One shaft carries a motor's rotor and, far below it, a pump impeller. Datum: top face of the lower bearing, z up.

- Lower bearing: 17 mm bore, z −12 to 0, with a DIN 471 circlip under it. It takes thrust both ways.
- Upper bearing: 15 mm bore, z 86 to 97; it floats in its housing. Space ends at z 124.
- Rotor core: 20 mm bore, z 33 to 73, shrunk on from above.
- Impeller: 10 mm bore, hub from z −235.5 to −220 with a 0.25 mm shim above it. A 3 × 14 mm cross pin at z −222.8 drives it and must slide out by hand. An M5 screw clamps it from below.
- A rubber ring of 15.5 mm bore grips at z −35.5. The shaft is lowered through an 18 mm hole at z −22.5 to −15.5.
- Loads: 2.5 N m; at the impeller, 200 N upward and 35 N sideways, at 3,450 rpm.
- 3,000 a year, running in coolant.

Stiffness below the bearing matters most. The 18 mm hole allows a 16 mm stem, which bends 0.18 mm under 35 N at 220 mm: 35 × 220³ / (3 × 210,000 × 3,217). Stress there is only 19 MPa, so plain C45 is enough.

The largest step is a 22 mm collar between lower bearing and rotor. From it the diameters fall toward both ends, so bearings, rotor and impeller slide on from their own sides and stop at shoulders. The shaft is turned from bar, then ground between centres on the two bearing seats and the rotor seat. Grooves 0.2 mm deep at the shoulders give the wheel its run-out and let the shim lie flat. Short cones lead the lower bearing and the rotor onto their seats.

The rotor seat is 20.04 mm for the shrink fit. The nose has a 3.1 mm cross hole, loose enough for the pin to slide, and an M5 thread that ends below it.

The model, in CadQuery:

```python
"""Shaft. Here z counts from 246 mm below the brief's datum, so the top face of the lower bearing is at z 246."""

from math import cos, radians
import cadquery as cq

PLAY = 0.04
MOTOR_Z = 246  # top face of the lower bearing
LOWER = (17, 40, 12, 24.4)  # 6203, held both ways
UPPER = (15, 35, 11, 21.4)  # 6202, floating in its housing
LOWER_Z = MOTOR_Z - LOWER[2]
UPPER_Z = 332
CORE_Z = 279
CORE_H = 40
SHAFT_D = 16
SHAFT_Z = (11, UPPER_Z + UPPER[2] + 1)
NOSE_D = 10
NOSE_Z = 26.25
NOSE_THREAD = 7.6
COLLAR_D = 22
ROTOR_SEAT = 20
ROTOR_FIT = 0.04
BEARING_FIT = 0.006
LEAD_IN = 2  # cones ahead of the press seats
RELIEF = 0.2  # grooves at the shoulders
CENTRE_D = (6, 3.5)  # 60 degree centres, at the foot and at the head
CLIP = (16.2, 1.1)  # DIN 471 groove for 17 mm
PIN_HOLE = 3.1  # the pin slides out by hand for a change of shim; the ends of the hub's pocket keep it in
PIN_Z = 23.2


def turned(*points):
    """A solid of revolution about Z, from points of radius and height."""
    return cq.Workplane("XZ").polyline(points).close().revolve(360, (0, 0, 0), (0, 1, 0))


def ring(bore, outside, z0, z1):
    return turned((bore / 2, z0), (outside / 2, z0), (outside / 2, z1), (bore / 2, z1))


def shaft_steps():
    """Diameter, foot and head of each step, from the impeller's end."""
    lower, upper, seat = LOWER[0] + BEARING_FIT, UPPER[0] + BEARING_FIT, ROTOR_SEAT + ROTOR_FIT
    heights = (SHAFT_Z[0], NOSE_Z, LOWER_Z - 3, LOWER_Z - CLIP[1], LOWER_Z, MOTOR_Z, CORE_Z, CORE_Z + CORE_H, UPPER_Z, SHAFT_Z[1])
    return list(zip((NOSE_D - PLAY, SHAFT_D, lower, CLIP[0], lower, COLLAR_D, seat, ROTOR_SEAT - 0.5, upper), heights, heights[1:]))


def shaft_reliefs():
    """Diameter and foot of the groove at the shim's shoulder and at each ground one."""
    return [(d - 2 * RELIEF, z) for d, z in ((NOSE_D, NOSE_Z - CLIP[1]), (LOWER[0], MOTOR_Z - CLIP[1]), (ROTOR_SEAT, CORE_Z), (UPPER[0], UPPER_Z))]


_, stem, lead, _, _, _, seat, neck, _ = shaft_steps()
shaft = (
    turned((0, SHAFT_Z[0]), *[(d / 2, z) for d, *ends in shaft_steps() for z in ends], (0, SHAFT_Z[1]))
    .faces("<Z or >Z")
    .edges()
    .chamfer(0.5)
    .union(turned((0, lead[1] - LEAD_IN), (stem[0] / 2, lead[1] - LEAD_IN), (lead[0] / 2, lead[1]), (0, lead[1])))
    .union(turned((0, seat[2]), (seat[0] / 2, seat[2]), (neck[0] / 2, seat[2] + LEAD_IN), (0, seat[2] + LEAD_IN)))
)
for d, z in shaft_reliefs():
    shaft = shaft.cut(ring(d, COLLAR_D, z, z + CLIP[1]))
for d, z, way in zip(CENTRE_D, SHAFT_Z, (1, -1)):
    shaft = shaft.cut(turned((0, z), (d / 2, z), (0, z + way * d * cos(radians(30)))))
shaft = shaft.cut(cq.Workplane("XY", origin=(0, 0, SHAFT_Z[0])).circle(2.5).extrude(NOSE_THREAD))  # M5
shaft = shaft.cut(cq.Workplane("YZ", origin=(0, 0, PIN_Z)).circle(PIN_HOLE / 2).extrude(SHAFT_D / 2, both=True))

result = shaft
```
